- One leaf of a double door on an electrical cabinet: the leaf that is opened first, and holds the key lock.
- Datum: middle of the double opening, on its outer plane; x toward this leaf's hinges.
- Opening: post at x = 520 mm, edges above and below at y = ±194.5. The other leaf ends at x = -2.
- Tabs on the other leaf reach behind this one; their front faces lie 18.5 mm behind the outer plane.
- Hinges: two, 60 mm high, at y = -129.5 and 128.5, with the door's fixing line at x = 503.
- Lock: bought, 20 mm body, at x = 48, y = -19.5.
- A 16 mm magnet meets the leaf's back at x = 14, 19.5 mm in front of a fixed upright.
- Mains inside, so it needs an earth wire that survives opening.
- 120 a year.

The magnet settles the material: the leaf has to be steel. I use 1.5 mm DC01, laser cut, bent to a pan and powder coated, which needs no tooling.

The leaf is 516 × 385 mm and leaves 2 mm to the post, to the middle, and above and below. Its flanges are 18 mm deep. That stiffens the sheet, and stops 0.5 mm short of the other leaf's tabs, so the locked leaf holds both shut with little play.

Four 5.5 mm holes take the hinge screws, in pairs 36 mm apart. The lock's 20.3 mm hole sits near the free edge, where the latch has the longest lever against the hinges.

A 5 mm hole for an earth stud goes in the flange on the hinge side, at mid-height. The wire there moves least when the door swings. The hole and the steel round it, on both faces, are masked from the powder, which would insulate the stud and the wire's terminal.

The part in build123d (millimetres):

```python
"""Lock door. The origin is the middle of the leaf's outer face, at x = 260 from the brief's datum; y is up and z points into the cabinet."""

import math
from collections import namedtuple
from build123d import *

CELL = 1200
TUBE = 80
SILL_TOP, DECK_TOP, DECK_T = 255, 690, 6
FLANGE_STUD_IN = 10.5
HALF = CELL / 2
INNER = HALF - TUBE
RING_TOP = DECK_TOP - DECK_T
Profile = namedtuple("Profile", "size lip floor room")
P40 = Profile(40, 4, 12, 20)
GAP = 2
PANEL_T = 1.5
PANEL_H = RING_TOP - P40.size - SILL_TOP - 2 * GAP
PANEL_Z = SILL_TOP + GAP + PANEL_H / 2
DOOR_W, DOOR_DEPTH = INNER - 2 * GAP, 18
HINGE_HOLE = 16
HINGE_PITCH = 36
HINGE_Y = INNER - GAP / 2
CABINET_HINGES = (320, 578)
LOCK_Y = 48
LOCK_Z = 430
LOCK_D = 20
G18, G18_PITCH, G18_DRILL = 9.728, 0.907, 8.8  # G1/8
X = Vector(1, 0, 0)
Z = Vector(0, 0, 1)
UP = (Align.CENTER, Align.CENTER, Align.MIN)
PITCH = {3: 0.5, 4: 0.7, 5: 0.8, 6: 1, 8: 1.25, 10: 1.5, 12: 1.75, 16: 2, 14: 1, 20: 1.5, 22: 1, G18: G18_PITCH}
TAP_DRILL = {3: 2.5, 4: 3.3, 5: 4.2, 6: 5, 8: 6.8, 10: 8.5, 12: 10.2, 16: 14, G18: G18_DRILL}
CLEARANCE = {3: 3.4, 4: 4.5, 5: 5.5, 6: 6.6, 8: 9, 10: 11, 12: 13.5}
COUNTERBORE = {4: 8, 5: 10, 6: 11, 8: 14, 10: 18}


def sin(a):
    return math.sin(math.radians(a))


def cos(a):
    return math.cos(math.radians(a))


def on(at, z=Z, x=None):
    """The place at a point, with its z and x along these directions."""
    return Plane(origin=at, z_dir=z, x_dir=x).location


Bore = namedtuple("Bore", "kind at along d depth through head sink", defaults=(True, 0, 0))


def plain(at, along, d, depth, through=True):
    return Bore("plain", Vector(at), along, d, depth, through)


def clear(at, along, m, depth, sink=0):
    """A screw's clearance hole, counterbored if it has a sink."""
    return Bore("plain", Vector(at), along, CLEARANCE[m], depth, True, COUNTERBORE[m] if sink else 0, sink)


def pilot(hole):
    """Diameter and depth of the drill that goes before a tap or reamer."""
    if hole.kind == "tapped":
        return TAP_DRILL[hole.d], hole.depth + (0 if hole.through else 3 * PITCH[hole.d])
    return round(hole.d, 1) - 0.15, hole.depth + (0 if hole.through else 1)


def drill(holes, pilots=True):
    """Cuts holes into the piece that is being built."""
    for hole in holes:
        with Locations(on(hole.at, hole.along)):
            Cylinder(hole.d / 2, hole.depth, align=UP, mode=Mode.SUBTRACT)
            if pilots and hole.kind in ("tapped", "reamed") and not hole.through:
                Cylinder(pilot(hole)[0] / 2, pilot(hole)[1], align=UP, mode=Mode.SUBTRACT)
            if hole.kind == "sunk":
                Cone(hole.head / 2, hole.d / 2, (hole.head - hole.d) / 2, align=UP, mode=Mode.SUBTRACT)
            elif hole.head:
                Cylinder(hole.head / 2, hole.sink, align=UP, mode=Mode.SUBTRACT)


Fold = namedtuple("Fold", "start end angle leg corner gable", defaults=(0, ()))


def fold(folds, t):
    """Adds flanges, bent up at an inside radius of one thickness, to a sheet that lies from z = 0 to t."""
    for start, end, angle, leg, corner, gable in folds:
        edge = Vector(end) - Vector(start)
        out = edge.normalized().cross(Z)
        way, (inside, outside) = Vector(cos(angle), sin(angle)), (Vector(r * sin(angle), 2 * t - r * cos(angle)) for r in (t, 2 * t))
        with BuildSketch(Plane(origin=start, x_dir=out, z_dir=-edge)) as section:
            with BuildLine():
                RadiusArc((0, 0), outside, -2 * t)
                Polyline(outside, outside + way * leg, inside + way * leg, inside)
                RadiusArc(inside, (0, t), t)
                Line((0, t), (0, 0))
            make_face()
        flange = extrude(section.sketch, amount=edge.length, dir=edge.normalized(), mode=Mode.PRIVATE)
        if corner:
            tips = flange.faces().sort_by(Axis((0, 0, 0), out * cos(angle) + Z * sin(angle)))[-1].edges().sort_by(SortBy.LENGTH)[:2]
            flange = flange.fillet(corner, tips)
        add(flange)
        if gable:
            root, onward = outside + way * leg, out * cos(angle) + Z * sin(angle)
            with BuildSketch(Plane(origin=Vector(start) + out * root.X + Z * root.Y, x_dir=edge, z_dir=edge.cross(onward))) as shape:
                Polygon((0, 0), (edge.length, 0), *gable[::-1], align=None)
            extrude(shape.sketch, amount=t, dir=onward.cross(edge).normalized())


def pan_folds(w, h, depth, t):
    """Four flanges round a panel that is w by h outside."""
    x, y = w / 2 - 2 * t, h / 2 - 2 * t
    corners = [(-x, -y), (x, -y), (x, y), (-x, y)]
    return [Fold(a, b, 90, depth - 2 * t) for a, b in zip(corners, corners[1:] + corners[:1])]


STUD_HOLE = 5


def flange_stud_hole(width, hand=1):
    """For the earth stud, in a side flange of a panel or door"""
    return plain((hand * width / 2, 0, FLANGE_STUD_IN), X * -hand, STUD_HOLE, PANEL_T)


DOOR_FOLDS = pan_folds(DOOR_W, PANEL_H, DOOR_DEPTH, PANEL_T)
DOOR_Y = INNER / 2
DOOR_HINGE_X = HINGE_Y - HINGE_HOLE - DOOR_Y


def hinge_holes(hand, heights, middle, t):
    """hand 1: the hinges are at the door's +x."""
    return [clear((hand * DOOR_HINGE_X, z + dz - middle, t), -Z, 5, t) for z in heights for dz in (-HINGE_PITCH / 2, HINGE_PITCH / 2)]


LOCK_HOLE = plain((LOCK_Y - DOOR_Y, LOCK_Z - PANEL_Z), Z, LOCK_D + 0.3, PANEL_T)
LOCK_DOOR_HOLES = [*hinge_holes(1, CABINET_HINGES, PANEL_Z, PANEL_T), LOCK_HOLE]
holes = [*LOCK_DOOR_HOLES, flange_stud_hole(DOOR_W)]

with BuildPart() as door:
    with BuildSketch():
        Rectangle(DOOR_W - 4 * PANEL_T, PANEL_H - 4 * PANEL_T)
    extrude(amount=PANEL_T)
    fold(DOOR_FOLDS, PANEL_T)
    drill(holes)

result = door.part
```
